- Insulates the foot of a battery pack from the bare aluminium plate on which it stands, in case the pack's 0.2 mm sleeve wears through over the cell tabs.
- Datum: the plate's top face, below the axle.
- The pack is 62.2 wide with rounded ends and 10.7 deep, centred 27.85 from the axle. It weighs about 50 g and is one of two in series, 14.4 V together.
- The plate is flat for 31 either side of the centreline; beyond that it bends upward.
- A motor's side stands 21 from the axle.
- Two screwdriver holes in the plate, 25 either side of the centreline, begin 34 from the axle and must stay open.
- The pad must stay put when a pack is lifted out.
- 800 a year.

A thin film is enough, since the pad only has to keep metal from metal under a 50 g pack. I choose self-adhesive polyester, 0.25 thick: it resists wear, insulates far beyond 14.4 V, and stays on the plate when the pack comes out.

It is 62 wide, the full flat of the plate, so no edge climbs the bend and peels. The 12 depth covers the 10.7 pack with 0.65 over on each side. Centred under the pack, it ends 33.85 from the axle, just short of the screwdriver holes, and stays 0.85 clear of the motor.

The outline is laser cut, so it needs no die. The corners have a 2 mm radius, because square corners of adhesive film lift first.

The model, in CadQuery:

```python
"""Pack pad.

x runs along the axle; the origin is the middle of the pad's underside, on the plate's top face and 27.85 from the axle.
"""

import cadquery as cq

PAD_W, PAD_L, PAD_T, PAD_CORNER = 62, 12, 0.25, 2  # insulating film under each pack

result = (
    cq.Workplane("XY")
    .rect(PAD_W, PAD_L)
    .extrude(PAD_T)
    .edges("|Z")
    .fillet(PAD_CORNER)
)
```
